Four finger mechanisms hang under an arched plate and are set lengthwise in 3 mm steps. This piece gives the steps.

Datum: the arch's axis, and x from the plate's wrist edge, in mm.
- The plate's inner face has a radius of 212 over ±7 degrees. Toward the thumb it runs on straight; toward the little finger it runs on straight for 1.7, then turns back on a radius of 27 to a level flange. Free length: x 96.5 to 114, where the finger bases step up by 0.9 at their rearmost setting. A cover lies at radius 205.
- The finger bases are 13 wide, with flat tops tangent to radius 210.4 at ±2 and ±6 degrees.
- Each top has eight cross recesses, 3 apart, 1.55 wide and 0.7 deep.
- The fingers fan by ±2.25 and ±6.75 degrees from points at x 41.0 (inner two) and 39.8 (outer two). Along each line, bushes of 4.85 diameter stand out of the plate by 1.1, at 61.5 and 68.5. Screws in them clamp the base upward.
- At the middle setting a recess lies 1 ahead of the rear bush.
- Thrust: 22 N along each finger.

100 a year are needed.

The back has to follow the plate while the fingers need flat seats, so the section has the arch and its run-outs above and four flats below. I mill it from 6061 on end, which gives arc and flats in one set-up, and then cut the grooves along each finger's own slope.

Each seat has four bars, 1.4 mm wide and 0.5 mm high. They enter the recesses with 0.15 mm of play. The middle and ring fingers set their height: the outer edges of these bases reach up to 2.0 mm over the next flat, which falls away by 4 degrees, so the bars stand up to 0.64 mm high there in recesses of 0.7 mm, and every base clamps on its flat. Bars of 0.6 mm would stand up to 0.74 mm high there and touch bottom. Eight recesses over four bars give five settings with every bar engaged.

The 5 mm bush holes cut into the bars, leaving at least 8 mm of each under the base. Even one bar alone would see only 22 / (1.4 x 8) = 2 MPa in shear.

The rack needs no screws of its own. The bushes locate it in eight holes, and the finger screws clamp it against the plate. Under the bases it is 1.4 to 2.4 mm thick, which is enough because it is only squeezed.

The part in CadQuery (millimetres):

```python
"""Locating rack.

x runs from the plate's wrist edge, y toward the thumb.
z = 0 is the crown of the plate's outer face, 215 above the arch's axis.
"""

from math import cos, radians, sin
import cadquery as cq

FINGERS = ("index", "middle", "ring", "little")
HINGE_TO_MCP = 121
MCP_DROP = 21
SETTINGS = (-3, 0, 3, 6, 9)
BAR_PITCH = SETTINGS[1] - SETTINGS[0]
BAR_W = 1.4
BAR_H = 0.5  # grows to 0.64 where a base reaches over the next flat; the recesses are 0.7 deep
BAR_COUNT = 4
BARS_X = -54
LENGTH_SCREWS = (BARS_X - 5.5, BARS_X + 1.5)
BUSH_CLEAR = 5
BASE_Z = (12.7, 16.4)
RACK_X, RACK_HALF, RACK_SEAT_HALF, RACK_RELIEF = (97, 113.3), 38, 10.3, 8
PLATE_T = 3
ARCH_R = 215
ARCH_HALF = 7
RETURN_FLAT = 1.7
RETURN_R = 24
FLANGE_W = 17
FINGER_ROLL, FINGER_FAN, HINGE_X = 4, 4.5, 41
FINGER_STEPS = {name: 1.5 - k for k, name in enumerate(FINGERS)}


def polar(radius, angle, centre):
    return centre[0] + radius * sin(radians(angle)), centre[1] + radius * cos(radians(angle))


def walk(start, heading, legs):
    """Points and headings along a path of legs: a length, or (degrees to the left, radius)."""
    (x, y), poses = start, [(*start, heading)]
    for leg in legs:
        angle, chord = (leg[0], 2 * leg[1] * sin(radians(abs(leg[0]) / 2))) if isinstance(leg, tuple) else (0, leg)
        x, y, heading = x + chord * cos(radians(heading + angle / 2)), y + chord * sin(radians(heading + angle / 2)), heading + angle
        poses.append((x, y, heading))
    return poses


def finger_seat(step):
    """On the plate's outer face, at the point from which a finger fans, so many finger pitches from the crown."""
    setback = (abs(step) - 0.5) * ARCH_R * radians(FINGER_ROLL) * sin(radians(FINGER_FAN))
    return (cq.Location((HINGE_X - setback, 0, 0)) * on_arch(step * FINGER_ROLL)
            * cq.Location((0, 0, 0), (0, 0, 1), step * FINGER_FAN))


def on_arch(angle, radius=ARCH_R):
    return cq.Location((0, 0, -radius), (1, 0, 0), -angle) * cq.Location((0, 0, radius))


SEATS = {name: finger_seat(step) for name, step in FINGER_STEPS.items()}
TO_KNUCKLE = cq.Location((HINGE_TO_MCP, 0, -MCP_DROP))
FLANGE_EDGE = walk((0, 0), 180, [(ARCH_HALF, ARCH_R), RETURN_FLAT, (-ARCH_HALF, RETURN_R), FLANGE_W])[-1][:2]
ARCH_PATH = (FLANGE_EDGE, 0, [FLANGE_W, (ARCH_HALF, RETURN_R), RETURN_FLAT, (-2 * ARCH_HALF, ARCH_R), 25])


def rack_grooves():
    """From x to x in a digit's frame: the gaps between the bars, and the relief on both sides of them."""
    bars = [BARS_X + (k - (BAR_COUNT - 1) / 2) * BAR_PITCH for k in range(BAR_COUNT)]
    edges = [bars[0] - BAR_W / 2 - RACK_RELIEF, *(x + side * BAR_W / 2 for x in bars for side in (-1, 1)), bars[-1] + BAR_W / 2 + RACK_RELIEF]
    return list(zip(edges[::2], edges[1::2]))


RACK_SEAT_YS = {name: (-RACK_SEAT_HALF - 3 * (name == "little"), RACK_SEAT_HALF + 3 * (name == "index")) for name in FINGERS}
BAR_TOP_R = ARCH_R - MCP_DROP + BASE_Z[1] - BAR_H
RACK_FACETS = [polar(BAR_TOP_R / cos(radians(past)), side * (angle + past), (0, -ARCH_R))
               for side, angle, past in ((-1, 1.5 * FINGER_ROLL, 12), (-1, FINGER_ROLL / 2, FINGER_ROLL / 2), (1, FINGER_ROLL / 2, -FINGER_ROLL / 2),
                                         (1, FINGER_ROLL / 2, FINGER_ROLL / 2), (1, 1.5 * FINGER_ROLL, 12))]


def rack_section():
    """Its back lies in the arch; its face has a flat for each finger."""
    start, heading, legs = ARCH_PATH
    poses = walk(start, heading, [(leg[0] / 2, leg[1]) if isinstance(leg, tuple) else leg / 2 for leg in legs for _ in range(2)])
    back = [polar(-PLATE_T, -way, (x, y)) for x, y, way in poses]
    section = cq.Workplane("YZ", origin=(RACK_X[0], 0, 0)).moveTo(*back[0])
    for k, leg in enumerate(legs):
        if isinstance(leg, tuple):
            section = section.threePointArc(back[2 * k + 1], back[2 * k + 2])
        else:
            section = section.lineTo(*back[2 * k + 2])
    for point in reversed(RACK_FACETS):
        section = section.lineTo(*point)
    return section.close()


part = (
    rack_section()
    .extrude(RACK_X[1] - RACK_X[0])
    .intersect(cq.Workplane("XY").box(300, 2 * RACK_HALF, 60))
)

for name in FINGERS:
    base = cq.Workplane(cq.Plane(SEATS[name] * TO_KNUCKLE * cq.Location((0, 0, BASE_Z[1]))))
    y0, y1 = RACK_SEAT_YS[name]
    for x0, x1 in rack_grooves():
        groove = base.moveTo((x0 + x1) / 2, (y0 + y1) / 2).rect(x1 - x0, y1 - y0).extrude(-2 * BAR_H)
        part = part.cut(groove)
    holes = base.pushPoints([(x, 0) for x in LENGTH_SCREWS]).circle(BUSH_CLEAR / 2).extrude(6, both=True)
    part = part.cut(holes)

result = part
```
